- Holds the vertical rail of a lift that lowers rows of fine tubes into small wells.
- Datum: on the plinth, at the middle of the rail's seat; x right, y back, z up.
- Rail: 12 mm wide, 110 long, centred at z = 67, with M3 screws 25 mm apart. One edge needs a reference. Its carriage is 45.4 mm long and 27 wide, and must stop with its middle at z = 40 and 96.
- Plinth: two M6 screws from below at x = -5 and 19, and 4 mm dowels standing 4 mm proud at x = -16 and 30, all at y = 7.5.
- Home switch: M3 screw at x = 31, z = 121, on the front.
- Load: 30 N m tipping it back in a stall, 3 N m in use. The tubes, 152 to 215 mm ahead, should then move less than 0.1 mm.
- Room: y to 27, x to 42, z to 150.
- 500 a year.

The tubes magnify any lean, so stiffness sets the section. A 6061 bar 57 x 15 mm has 16,000 mm⁴. With 3 N m at the upper stop it turns 3,000 x 96 / (69,000 x 16,000) = 0.00026 rad, which is 0.06 mm at the farthest tubes. In a stall the stress stays below 20 MPa, and each M6 screw takes 30 / 0.0075 / 2 = 2.0 kN in a thread tapped 14 mm deep.

A shoulder 2 mm high runs up the left of the seat. The rail is pushed against it, so no one has to align it. Seat and shoulder are milled in one holding, and the foot follows with its two reamed dowel holes.

Reamed 5 mm holes at z = 14.8 and 121.2 take pins that stop the carriage. At x = 9.5 they clear the rail by 1 mm and still meet the carriage. The bar reaches x = 35 to carry the switch, and is 132 mm high.

The part in CadQuery (millimetres):

```python
"""Lift column."""

import cadquery as cq

DECK_Z = 75
ASPIRATE_Z = 181
GUIDE_TOP = 30
PRESS = 0.02
SLIP = 0.02
LIFT_TRAVEL = 55
RAIL_Z = 150
RAIL_PITCH = 25
CARRIAGE_Z = 178
LIFT_OVERRUN, CARRIAGE_L, LIFT_STOP_X, LIFT_STOP_D, LIFT_STOP_DEEP = 1, 45.4, 9.5, 5, 8
COLUMN_LEFT, COLUMN_RIGHT, COLUMN_T, COLUMN_TOP, COLUMN_BOLTS, COLUMN_PINS = -22, 35, 15, 215, (-5, 19), (-16, 30)
RAIL_W = 12
SHOULDER_H = 2
LIFT_PIN_D = 4
LIFT_PIN_L = 12
PLINTH_T = 8
ARM_T = 16
LIFT_FLAG_X = 21
RAIL_HOLES = [RAIL_PITCH * (i - 2) for i in range(5)]
SENSOR_TAB = 10
PITCH = {2: 0.4, 2.5: 0.45, 3: 0.5, 4: 0.7, 5: 0.8, 6: 1, 10: 1.5}
LEAD_IN = 0.3


def tap(body, points, d, depth):
    """Tapped holes at the major diameter with the core drilled on."""
    return body.pushPoints(points).cboreHole(d - PITCH[d], d, depth, depth + 3 * PITCH[d])


def ream(body, points, d, depth):
    """Reamed holes with a lead-in and the pilot drilled on."""
    body = body.pushPoints(points).cskHole(d, d + 2 * LEAD_IN, 90, depth)
    return body.pushPoints(points).hole(round(d, 1) - 0.2, depth + 0.6)


SIDES = (-1, 1)
ARM_TOP = ASPIRATE_Z + GUIDE_TOP
COLUMN_FOOT, LIFT_FLAG_Z = DECK_Z + PLINTH_T, ARM_TOP - ARM_T / 2
LIFT_SENSOR_Z = LIFT_FLAG_Z + LIFT_OVERRUN  # the flag darkens the beam from home up to the top stop
LIFT_STOPS = [CARRIAGE_Z + travel + side * (CARRIAGE_L + LIFT_STOP_D) / 2 for side, travel in zip(SIDES, (-LIFT_TRAVEL, LIFT_OVERRUN))]

column = (
    cq.Workplane("XY")
    .polyline([
        (COLUMN_LEFT, -SHOULDER_H),
        (-RAIL_W / 2, -SHOULDER_H),  # the rail's reference edge lies against this
        (-RAIL_W / 2, 0),
        (COLUMN_RIGHT, 0),
        (COLUMN_RIGHT, COLUMN_T),
        (COLUMN_LEFT, COLUMN_T),
    ])
    .close()
    .extrude(COLUMN_TOP - COLUMN_FOOT)
)

# front: rail, sensor and stop pins
column = column.copyWorkplane(cq.Workplane("XZ"))
column = tap(column, [(0, RAIL_Z + z - COLUMN_FOOT) for z in RAIL_HOLES], 3, 8)
column = tap(column, [(LIFT_FLAG_X + SENSOR_TAB, LIFT_SENSOR_Z - COLUMN_FOOT)], 3, 7)
column = ream(column, [(LIFT_STOP_X, z - COLUMN_FOOT) for z in LIFT_STOPS], LIFT_STOP_D - PRESS, LIFT_STOP_DEEP)

# foot: bolts and pins
column = column.faces("<Z").workplane(origin=(0, COLUMN_T / 2, 0))
column = tap(column, [(x, 0) for x in COLUMN_BOLTS], 6, 14)
column = ream(column, [(x, 0) for x in COLUMN_PINS], LIFT_PIN_D + SLIP, LIFT_PIN_L - PLINTH_T + 1)

result = column
```
